- Holds a peristaltic pump upright inside a bench washer, its roller head facing a hatch at the rear.
- Datum: x from the pump's axis, y back from its flange face, z from the base plate's top.
- Pump: 300 g, axis at z 38. The flange has M3 clearance holes at x ±27 and is 3 mm thick. The motor, 42.3 mm square and 34 mm long, points forward; the head, 44 mm across, points back.
- Base: 3 mm sheet with M3 clearance holes at x ±24, y 11, reached from below.
- Room: x -50 to 41; the rear panel's foot starts at y 25.
- Load: hoses are pushed down onto the pump's upright tails with up to 25 N, 14 mm behind the flange face.
- Dry in normal use; a hose may leak. 10 to 40 °C.
- 1,000 a year.

A pump with a flange in its middle needs a wall that its motor can pass through. An L of 3 mm galvanised sheet, laser-cut and folded once, gives that wall and its foot. The zinc protects the faces from an occasional leak without further coating.

- **Opening, 43.5 mm square:** 0.6 mm round the motor, so the pump goes in from behind with its motor first.
- **Thickness, 3 mm:** M3 threads cut straight into the sheet get six turns, both for the pump's screws and for those from below. No loose nuts are needed in a tight place.
- **Width, 66 mm:** this leaves strips of 11.25 mm beside the opening. Hoses pushed on with 25 N load them with 25 x 15.5 = 388 N mm. At the screw holes the two strips have 16.5 x 3² / 6 = 25 mm³, so the stress is 16 MPa.
- **Foot:** it turns back under the roller head and ends 7 mm before the panel's foot.

The model, in OpenSCAD:

```openscad
// Pump bracket. x is measured from the pump's axis; the pump's flange face
// lies at y = 284 and the base plate's top at z = 15.

$fn = 96;

FOOT_H = 12;
BASE_T = 3;
RIM = FOOT_H + BASE_T;
MOTOR_S = 42.3;
PUMP_Y = 284;
PUMP_Z = 53;
PUMP_EARS = [-27, 27];
BRACKET_T = 3;
PUMP_FEET = [for (x = [-24, 24]) [x, PUMP_Y + 11]];

eps = 0.01;

// Points of an arc around c, from angle a0 to a1.
function arc(c, r, a0, a1, n = $fn / 4) =
    [for (i = [0 : n]) let (a = a0 + (a1 - a0) * i / n) c + r * [cos(a), sin(a)]];

module rounded_square(size, r) {
    offset(r = r) square(size - 2 * r, center = true);
}

t = BRACKET_T;
y = PUMP_Y;
top = PUMP_Z + 28;
bend = [y + t, RIM + 2 * t];  // shared centre of the inner and outer bend

module profile() {
    polygon(concat(
        [[y - t, top]],
        arc(bend, 2 * t, 180, 270),
        [[y + 18, RIM], [y + 18, RIM + t]],
        arc(bend, t, 270, 180),
        [[y, top]]
    ));
}

module bracket() {
    difference() {
        rotate([90, 0, 90])
            linear_extrude(2 * (PUMP_EARS[1] + 6), center = true)
                profile();

        // motor window and ear holes
        translate([0, y + eps, PUMP_Z])
            rotate([90, 0, 0])
                linear_extrude(t + 2 * eps) {
                    rounded_square(MOTOR_S + 1.2, 3);
                    for (x = PUMP_EARS)
                        translate([x, 0]) circle(1.5);
                }

        // foot holes
        for (p = PUMP_FEET)
            translate([p[0], p[1], RIM - eps])
                cylinder(r = 1.5, h = t + 2 * eps);
    }
}

bracket();
```
